At the end of a 38.1 mm square tie tube, this piece fixes a light broom portal to a gantry post 101.6 mm wide, whose face is flat over its middle 76 mm. From the tube's axis, the post has four M6 threads at 17 mm to each side and 38 mm above and below, and the portal's own feet must be able to raise or lower it by 4 mm either way before the joint is tightened. It steadies the portal against about 50 N along the tube; 24 a year are wanted.

The joint needs height adjustment and little strength, so it is a flat plate with upright slots. Each slot is 6.6 mm wide for an M6 screw, with 8 mm between its end centres. That gives exactly the 4 mm up and down.

The plate is 56 x 110 mm. At the end of a slot the screw head still lies about 10 mm clear of the tube, which leaves room for the weld and a hex key. Outside the slots at least 7 mm of plate remains.

It is laser-cut from 6.35 mm S235, thick enough to stay flat when the tube is welded to its middle. A 6.6 mm hole in the centre opens the tube, which would otherwise be sealed at both ends, so gas can escape during welding and when the paint is baked.

CAD program (OpenSCAD, mm):

```openscad
// Tie end, drawn lying down: Y points up the post, and the origin is on the tube's axis. Its slots let the portal's feet set the portal's height.

$fn = 96;

T6 = 6.35;
CLEAR_6 = 6.6;
TIE_END = [56, 110];
TIE_BOLTS = [34, 76];
TIE_SLOT = 8;
CORNER = 5;

module rounded_rectangle(size, corner) {
    offset(r = corner)
        square([size[0] - 2 * corner, size[1] - 2 * corner], center = true);
}

module slot(length, d) {
    hull()
        for (y = [-length / 2, length / 2])
            translate([0, y])
                circle(d = d);
}

linear_extrude(height = T6)
    difference() {
        rounded_rectangle(TIE_END, CORNER);
        circle(d = CLEAR_6);
        for (x = [-TIE_BOLTS[0] / 2, TIE_BOLTS[0] / 2], y = [-TIE_BOLTS[1] / 2, TIE_BOLTS[1] / 2])
            translate([x, y])
                slot(TIE_SLOT, CLEAR_6);
    }
```
